Two 3 mm ABS covers form a band round a robot's base and butt together on the left side, with a 0.5 mm gap. The joint needs a backing piece that keeps both flush. The front cover may show no fixings. The rear one comes off backward at each battery change.

From the floor (z) and the robot's middle (x to the left, y backward):

- The seam is at y = 112. The band runs from z = 93 to 206 inside.
- At z = 150 the covers' inner face passes through (x, y) = (254, 84), (250, 112) and (243, 140). It leans inward by about 3.5 degrees as it rises.
- The rear cover has holes for two M4 screws at y = 129, z = 125 and 175, square to its surface.
- A post inside reaches out to x = 214.
- The front cover comes off forward with the piece in it, past a tyre that reaches out to x = 234.5 and up to z = 140.

Loads are a knock from a shoe and repeated screwing. 200 a year.

The joint is permanent on one side and opened often on the other. So the piece is a block that is bonded into the front cover over half its length, and reaches 28 mm behind the seam for the rear cover to be screwed to.

Its outer face must follow a curved, leaning surface, with 0.15 mm left for adhesive. Printing gives that face without a tool, and 200 a year doesn't pay for one. ABS bonds well to the ABS cover.

The block is 56 mm long and 80 high. Its inner face is flat at x = 236, well clear of the post. It passes the tyre by 1.5 mm when the front cover comes off, so the block can't grow inward. At half height that leaves about 18 mm of depth at the front end and 7 at the rear. At the screws it is 8 mm or more, enough for the 6 mm threaded inserts that are melted into the two 5 mm holes. Metal threads outlast plastic ones when the cover comes off at every battery change.

The model, in CadQuery:

```python
"""Left band lap. Bonded into the left end of the front cover; the rear cover is screwed to it"""

import math
import cadquery as cq

WALL = 3  # formed ABS covers
BOND = 0.15
BAND_Z = 93
BAND_TOP = 209
BAND = [(75, 264, -257, 257, 0, 3.1, 3.1), (150, 260, -253, 253, 0, 3.1, 3.1), (225, 255, -247, 247, 0, 3.1, 3.1)]
BAND_SEAM_Y = 112
SEAM_SCREW_BEARING = 28
BAND_LAP = (236, 56)


def even(rows, between=3):
    """More rows, on smooth curves through the given ones."""
    steps = [math.hypot(b[0] - a[0], max(abs(v - u) for u, v in zip(a[1:4], b[1:4]))) for a, b in zip(rows, rows[1:])]
    rates = [[(v - u) / h for u, v in zip(a, b)] for a, b, h in zip(rows, rows[1:], steps)]
    slopes = [rates[0], *([(p * j + q * h) / (h + j) for p, q in zip(a, b)] for a, b, h, j in zip(rates, rates[1:], steps, steps[1:])), rates[-1]]
    out = []
    for k, h in enumerate(steps):
        for t in (i / between for i in range(between)):
            out.append([(1 + 2 * t) * (1 - t) ** 2 * a + t * (1 - t) ** 2 * h * p + t * t * (3 - 2 * t) * b + t * t * (t - 1) * h * q
                        for a, b, p, q in zip(rows[k], rows[k + 1], slopes[k], slopes[k + 1])])
    return [*out, rows[-1]]


def on_row(row, degrees):
    """The point of a row's outline at that bearing from +x."""
    z, half, front, back, mid, full_front, full_back = row
    c, s = math.cos(math.radians(degrees)), math.sin(math.radians(degrees))
    depth, full = (back - mid, full_back) if s > 0 else (mid - front, full_front)
    r = (abs(c) ** full + abs(s) ** full) ** (-1 / full)
    return cq.Vector(half * r * c, mid + depth * r * s, z)


def body(rows, inset=0, seam=90, count=32):
    """The smooth solid through rows, or the one that lies inset under its surface."""
    net = [[on_row(row, seam + 360 * j / count) for j in range(count)] for row in even(rows)]
    rings = []
    for i, ring in enumerate(net):
        under, over = net[max(i - 1, 0)], net[min(i + 1, len(net) - 1)]
        points = [p - (ring[(j + 1) % count] - ring[j - 1]).cross(over[j] - under[j]).normalized() * inset for j, p in enumerate(ring)]
        if i in (0, len(net) - 1):
            level = sum(p.z for p in points) / count
            points = [cq.Vector(p.x, p.y, level) for p in points]
        edge = cq.Edge.makeSpline(points, periodic=True, parameters=list(range(count + 1)))
        rings.append(cq.Wire.assembleEdges([edge]))
    return cq.Workplane(obj=cq.Solid.makeLoft(rings))


def skin_frame(rows, level, bearing):
    """On a sculpted body's skin, z outward."""
    under, row, over = even(rows)[level - 1:level + 2]
    along = (on_row(row, bearing + 1) - on_row(row, bearing - 1)).normalized()
    return cq.Plane(on_row(row, bearing), along, along.cross(on_row(over, bearing) - on_row(under, bearing)))


SEAM_SCREWS = [skin_frame(BAND, level, SEAM_SCREW_BEARING) for level in (2, 4)]

x, length = BAND_LAP
bottom, top = BAND_Z + 17, BAND_TOP - 19
part = (
    cq.Workplane("XY", origin=(x, BAND_SEAM_Y, bottom))
    .box(40, length, top - bottom, centered=(False, True, False))
    .intersect(body(BAND, WALL + BOND))
)
for frame in SEAM_SCREWS:
    part = part.cut(cq.Workplane(frame).circle(5 / 2).extrude(-30))

result = part
```
